Forearm cuff of a child's wrist-driven prosthetic hand. Datum: wrist axis; x toward the fingers, z toward the palm side.
- Arm: 36 mm wide at the wrist, 46 mm at x = -80, plus 3 mm padding. Two straps, 20 × 1.5 mm, hold it.
- The hand's ears have inner faces at y = ±26. Its roof starts at x = 9, from 16 to 23 mm behind the axis, and swings from 25° back to 9° forward.
- Two wrist pins go in from inside and mustn't turn. Head 6.8 × 4.8 × 1.4 mm, reaching 1.9 mm to the back and 2.9 mm to the palm side of the axis; collar 5.9 mm.
- A cord block sits on the back, underside at z = -22.6, from x = -60 to -29. Its dovetail groove is 8.0 mm wide at the mouth, 10.8 mm at the bottom and 2.7 mm deep. It slides on from the rear and must come off with a small screwdriver.
- Cords pull the block forward with 100 N at z = -29.5.
- Indoors, against skin; 40 a year.

The cuff has to pass 100 N from the block to two small pins and still sit on a tapering arm. I print it solid in PLA, in its final U shape, standing on its two edges, so that the layers run along the cords' pull.

The wall is 3 mm. The sides flare by 6° each, from 43.2 mm inside. The crown is cut back at the front, because the hand's roof swings into that space. Ears 4.2 mm thick leave 0.2 mm beside the hand's. Recesses key the pin heads, and the bores are reamed to 6 mm because printed ones come out oval.

The rail, 7.6 mm at its foot and 10.4 mm at its head, ends in a stop at the front, so the cords seat the block themselves. Behind the block, a catch stands on a 26 mm leaf cut from the wall. It bends by 0.7 mm, about 0.7 % strain (1.5 × 3 × 0.7 / 21.6²).

Strap slots of 22 × 3 mm have ribs round them. The rear and upper edges are broken by 0.5 mm. Two shallow lines run along the back.

CAD program (CadQuery, mm):

```python
"""Cuff."""

import math
import cadquery as cq

WRIST_DROP = 8  # radius of the ears
PLAY = 0.2  # a side, between printed faces that slide or turn
KEY_PLAY = 0.1  # between faces that only lie on each other
LEAD_IN, KEY_LEAD = 0.4, 0.3  # corner radius and chamfer of the recesses for the pins' heads
FAR = 60  # length of a cut that runs out into the air
WRIST_PIN_D = 5.8
WRIST_SHANK = dict(d=WRIST_PIN_D, flat=1.9, head=6.8, seat=1.4)
WRIST_SEAT = 6
PALM_ROWS = [
    (9, 0, -31, 31, 14, 30.9, 3.2),
    (19, 0, -31.3, 31.1, 13, 30.7, 3.1),
    (29, 1, -32.8, 32.2, 11, 30.6, 2.9),
    (39, 3, -33.3, 32.6, 9, 30.5, 2.8),
    (48, 6, -32.9, 32.3, 8.5, 29.7, 2.8),
    (57, 9, -32, 31.3, 7.5, 26, 2.8),
    (65, 11, -30.1, 29.1, 7, 20.5, 2.8),
    (73, 12, -28.1, 27.4, 8, 15.5, 3.2),
    (80, 12, -27.8, 27.2, 9, 13.2, 4),
    (87, 12, -27.8, 27.2, 9, 12.6, 4),
]
PALM_HALF = PALM_ROWS[0][3]
EAR = 5
CUFF_EAR, CUFF_EAR_ROUND, CUFF_BREAK = 4.2, 1, 0.5
CUFF_HALF = PALM_HALF - EAR - PLAY - CUFF_EAR  # inside, at the ears
CUFF_WALL = 3
CUFF_FRONT, CUFF_EDGE, CUFF_NECK, CUFF_BROW = -12, 7.5, -9.6, -16
CUFF_REAR, CUFF_FLARE, CUFF_DEPTH, CUFF_BEND, CUFF_CORNER = -80, 6, 19.5, 14.5, 6
CUFF_TOP = -CUFF_DEPTH - CUFF_WALL
CREASE_AT, CREASE_WIDTH, CREASE_DEPTH = 15, 0.8, 0.3  # the two lines along the back, where the sides bend away from the crown
STRAP_AT = (19, 53)
STRAP_WIDTH = 20
STRAP_SLOT, STRAP_SLOT_Z, RIB, RIB_WIDTH = 3, 0.5, 1.4, 10
RAIL_FOOT, RAIL_HEAD, RAIL_HIGH, RAIL_REAR, RAIL_STOP = 7.6, 10.4, 2.6, -66, 5
RAIL_LAND = 0.6  # upright at the foot and head of each flank, so that neither rail nor block has a knife edge
CATCH, CATCH_LENGTH, LEAF, LEAF_WIDTH, LEAF_SLIT = 0.7, 4.4, 26, 3.4, 0.6  # the catch stands on a leaf of the cuff's wall
BLOCK_FRONT = -29
BLOCK_LENGTH = 31
BLOCK_REAR = BLOCK_FRONT - BLOCK_LENGTH


def side_plane(y):
    """Sketches on it read (x, z); it faces -y."""
    return cq.Workplane("XZ", origin=(0, y, 0))


def cross_plane(x):
    """Sketches on it read (y, z); it faces +x."""
    return cq.Workplane("YZ", origin=(x, 0, 0))


def block(xs, ys, zs):
    (x0, x1), (y0, y1), (z0, z1) = xs, ys, zs
    return cq.Workplane("XY", origin=(x0, y0, z0)).box(x1 - x0, y1 - y0, z1 - z0, centered=False)


def both(width):
    return -width / 2, width / 2


WALL = cq.Location((CUFF_FRONT, CUFF_HALF, 0), (0, 0, 1), -CUFF_FLARE)  # inner face of the cuff's wall on the thumb side


def wall_plane(depth):
    """Lies in the cuff's wall, at the height of the strap slots; it faces outwards."""
    return cq.Workplane(cq.Plane(WALL * cq.Location((0, depth, STRAP_SLOT_Z), (1, 0, 0), -90)))


def cuff_half(x):
    return CUFF_HALF + (CUFF_FRONT - x) * math.tan(math.radians(CUFF_FLARE))


def head_recess(d, flat, head, seat, play):
    """Keys a pin's head; with its lead-in."""
    sections = []
    for y, more in ((-2 * LEAD_IN, LEAD_IN + KEY_LEAD), (-LEAD_IN, LEAD_IN + KEY_LEAD), (KEY_LEAD, 0), (seat, 0)):
        outline = (
            cq.Sketch()
            .rect(head + 2 * (play + more), d / 2 + flat + 2 * (play + more) + KEY_PLAY)
            .vertices()
            .fillet(LEAD_IN + more)
        )
        sections.append(outline.moved(cq.Location((0, (d / 2 - flat) / 2, -y))))
    return side_plane(CUFF_HALF).placeSketch(*sections).loft(ruled=True)


def u_section(x, half, crown, edge, bend, wall):
    """A U across x: inner half width, z of its inner crown and of its two edges, inner bend radius, wall."""
    return (
        cross_plane(x)
        .moveTo(-half - wall, edge)
        .lineTo(-half - wall, crown + bend)
        .tangentArcPoint((-half + bend, crown - wall), relative=False)
        .spline([(half - bend, crown - wall)], includeCurrent=True)
        .tangentArcPoint((half + wall, crown + bend), relative=False)
        .lineTo(half + wall, edge)
        .lineTo(half, edge)
        .lineTo(half, crown + bend)
        .tangentArcPoint((half - bend, crown), relative=False)
        .spline([(-half + bend, crown)], includeCurrent=True)
        .tangentArcPoint((-half, crown + bend), relative=False)
        .lineTo(-half, edge)
        .close()
    )


def section(x):
    return u_section(x, cuff_half(x), -CUFF_DEPTH, WRIST_DROP + 1, CUFF_BEND, CUFF_WALL)


ears = (
    side_plane(CUFF_HALF)
    .circle(WRIST_DROP)
    .extrude(-CUFF_EAR)
    .edges(">Y")
    .fillet(CUFF_EAR_ROUND)
    .mirror("XZ", union=True)
)
ribs = (
    wall_plane(CUFF_WALL - PLAY)
    .center(-sum(STRAP_AT) / 2, 0)
    .slot2D(STRAP_AT[1] - STRAP_AT[0] + STRAP_WIDTH + RIB_WIDTH - 1, RIB_WIDTH)
    .extrude(RIB + PLAY, taper=40)
    .mirror("XZ", union=True)
)
slots = (
    wall_plane(-2 * CUFF_WALL)
    .pushPoints([(-at, 0) for at in STRAP_AT])
    .placeSketch(cq.Sketch().rect(STRAP_WIDTH + 2, STRAP_SLOT).vertices().fillet(1))
    .extrude(4 * CUFF_WALL)
    .mirror("XZ", union=True)
)
under = CUFF_WALL - CREASE_DEPTH
crease_sections = [
    u_section(x, cuff_half(x) + under, -CUFF_DEPTH - under, 0, CUFF_BEND + under, 2 * CREASE_DEPTH).val()
    for x in (CUFF_REAR - 1, CUFF_FRONT)
]
creases = (
    cq.Workplane(obj=cq.Solid.makeLoft(crease_sections, True))
    .intersect(block((CUFF_REAR - 1, 0), (CREASE_AT, CREASE_AT + CREASE_WIDTH), both(FAR)))
    .mirror("XZ", union=True)
)

outline = (
    side_plane(FAR)
    .polyline([
        (-1, CUFF_EDGE),
        (CUFF_REAR, CUFF_EDGE),
        (CUFF_REAR, -FAR),
        (CUFF_BROW - 1, -FAR),
        (CUFF_BROW - 1, CUFF_TOP - 1),
        (CUFF_FRONT + 0.5, CUFF_NECK),
        (-1, 0.1 - WRIST_DROP),
    ])
    .close()
    .extrude(2 * FAR)
    .edges(cq.selectors.NearestToPointSelector((CUFF_REAR, 0, CUFF_EDGE)))
    .fillet(CUFF_CORNER)
    .edges(cq.selectors.NearestToPointSelector((CUFF_FRONT + 0.5, 0, CUFF_NECK)))
    .fillet(2)
)
cuff = (
    cq.Workplane(obj=cq.Solid.makeLoft([section(CUFF_REAR - 1).val(), section(CUFF_FRONT).val()], True))
    .union(section(CUFF_FRONT).extrude(-CUFF_FRONT), clean=False)
    .intersect(outline)
)

# the rear and upper edges, which meet the arm, are broken
cuff = cuff.faces("<X").edges().filter(lambda edge: edge.Length() > 2 * CUFF_WALL).chamfer(CUFF_BREAK)

cuff = cuff.cut(creases)

# ears, in which the wrist pins are seated and keyed
cuff = (
    cuff.union(ears)
    .cut(head_recess(**WRIST_SHANK, play=KEY_PLAY).mirror("XZ", union=True))
    .cut(side_plane(PALM_HALF).circle(WRIST_SEAT / 2).extrude(2 * PALM_HALF))
    .cut(block((CUFF_REAR - 1, FAR), both(2 * FAR), (CUFF_EDGE, FAR)))
)

cuff = cuff.union(ribs).cut(slots)

# dovetail rail with a ramp at its rear, and the stop against which the cords pull the block
crest = CUFF_TOP - RAIL_HIGH
flank = [
    (RAIL_FOOT / 2, CUFF_TOP),
    (RAIL_FOOT / 2, CUFF_TOP - RAIL_LAND),
    (RAIL_HEAD / 2, crest + RAIL_LAND),
    (RAIL_HEAD / 2, crest),
]
rail = (
    cross_plane(RAIL_REAR)
    .polyline([(-y, z) for y, z in flank] + flank[::-1])
    .close()
    .extrude(BLOCK_FRONT - RAIL_REAR)
)
ramp = (
    side_plane(RAIL_HEAD)
    .polyline([(RAIL_REAR, CUFF_TOP), (RAIL_REAR + RAIL_HIGH + 1, crest - 1), (RAIL_REAR, crest - 1)])
    .close()
    .extrude(2 * RAIL_HEAD)
)
stop = (
    block((BLOCK_FRONT, BLOCK_FRONT + RAIL_STOP), both(RAIL_HEAD + 2), (crest, CUFF_TOP))
    .edges("|Z and >X")
    .fillet(RAIL_STOP - 1)
)
cuff = cuff.union(rail).cut(ramp).union(stop)

# the catch behind the block: the block presses its leaf in as it slides on, and a small screwdriver lets it off again
face, peak = BLOCK_REAR - PLAY, crest - PLAY - CATCH
end = face - CATCH_LENGTH
gap = block((RAIL_REAR - 1, end + LEAF), both(LEAF_WIDTH + 2 * LEAF_SLIT), (-FAR, CUFF_TOP))
leaf = block((end, end + LEAF), both(LEAF_WIDTH), (CUFF_TOP, CUFF_TOP + CUFF_WALL))
slit = block(
    (end - LEAF_SLIT, end + LEAF), both(LEAF_WIDTH + 2 * LEAF_SLIT), (CUFF_TOP, CUFF_TOP + CUFF_WALL)
).cut(leaf)
catch = (
    side_plane(LEAF_WIDTH / 2)
    .polyline([(face, CUFF_TOP), (end, CUFF_TOP), (end, crest + LEAD_IN), (face - 1.2, peak), (face, peak)])
    .close()
    .extrude(LEAF_WIDTH)
)
cuff = cuff.cut(gap).cut(slit).union(catch)

result = cuff
```
